When a chest's drawer is pushed home, its front must end flush with the case, and two of these parts, one at each rear corner, decide where it halts. With the drawer flush, its rear face is 28 mm from the inner face of the chest's back; measured from the chest end's inner face, a guide strip fills the first 40 mm, the drawer starts at 41 mm, and the flat pine runner below, its grain front to back, reaches 60 mm. A push of 100 N at one end of the drawer front may land on one stop alone, in a room whose humidity swings from 30% to 70%; the shop needs 120 a year.

Only one size matters to the drawer: the 28 mm between its rear face and the chest's back. The stop is a pine block exactly that long, so the push goes through it into the back, and the glue under it carries little.

The grain runs along the 28 mm. Wood hardly moves in that direction, so the stop does not shift the drawer front through the seasons. It also lies parallel to the runner's grain, which makes a sound glue joint.

The section is 20 x 20 mm. It fills the runner's free strip beside the guide and meets the drawer over 19 x 20 mm, so 100 N gives 0.26 MPa, which pine bears easily. The block is simply crosscut from planed stock.

CAD program (FreeCAD, mm):

```python
"""Drawer stop."""

import FreeCAD as App
import Part
from FreeCAD import Vector

Y_OUT = 304
WALL = 20
Y_IN = Y_OUT - WALL
STRIP = 20
DRAWER_D = 560
STOP_L = Y_OUT + Y_IN - DRAWER_D
length = STOP_L
width = STRIP
height = STRIP

result = Part.makeBox(length, width, height, Vector(-length / 2, -width / 2, 0))
Part.show(result)
```
